We need a window for a robot's eye, lit from behind by a green light-emitting diode. There are two in each robot, so 1,200 a year, and one design must do for left and right.

It sits in a round socket in the white ABS face. From the socket's floor: the bore is 6.8 mm across there and widens outward by 1 degree a side. The floor has a 4 mm hole in its middle. The diode's board lies 1.3 mm behind the floor's front side, and the diode needs about 2 mm of height.

The cheek slants across the eye. Its surface is 5.5 mm above the floor on the side toward the nose, 4.3 mm in the middle and 2.6 mm on the outer side. The robot falls on its face, so the window mustn't take the blow. It goes in from the front and stays in for good.

The lens has to pass light and bear knocks, so I mould it in green-tinted polycarbonate.

It is a plug 6.7 mm across, with a chamfer of 0.3 mm to lead it into the socket, where it is glued to the floor. A straight side would run for up to 4.1 mm above the chamfer, and drag in the mould. So the side narrows toward the front by 1 degree a side, from 6.7 mm across at the chamfer to 6.55 mm at the highest point. Its front is a shallow dome of 14 mm radius, tilted 22 degrees to follow the cheek. The lens is 4.4 mm high on the nose side, 3.5 mm in the middle and 1.6 mm on the outer side. It thus stays at least 0.8 mm below the face all over, and the face meets the table first.

The diode needs 2 mm and has only 1.3 mm behind the lens, so the back has a recess 1.2 mm deep and 3.4 mm wide. Turned half round, the same lens slants the other way and fits the other eye.

The model, in OpenSCAD:

```openscad
/* Eye lens. Glued onto the floor of its socket; its dome slants with the cheek, lower toward +x. */

$fn = 96;
eps = 0.01;

EYE_D = 6.8;

lens_r = (EYE_D - 0.1) / 2;
lens_h = 6;  // before the dome cuts it
draft = 1;
edge = 0.3;  // chamfer, measured along the floor and the side

dome_r = 14;
dome_z = 3.5;
slant = 22;

well_d = 3.4;
well_h = 1.2;
well_draft = 10;


module blank() {
    // narrows toward the front, so that it leaves the mould
    rotate_extrude()
        polygon([
            [0, 0],
            [lens_r - edge, 0],
            [lens_r - edge * sin(draft), edge * cos(draft)],
            [lens_r - lens_h * tan(draft), lens_h],
            [0, lens_h]
        ]);
}

module dome() {
    translate([0, 0, dome_z])
        rotate([0, slant, 0])
            translate([0, 0, -dome_r])
                sphere(dome_r, $fn = 240);
}

module well() {
    translate([0, 0, -eps])
        cylinder(
            h = well_h + eps,
            r1 = well_d / 2 + eps * tan(well_draft),
            r2 = well_d / 2 - well_h * tan(well_draft)
        );
}

difference() {
    intersection() {
        blank();
        dome();
    }
    well();
}
```
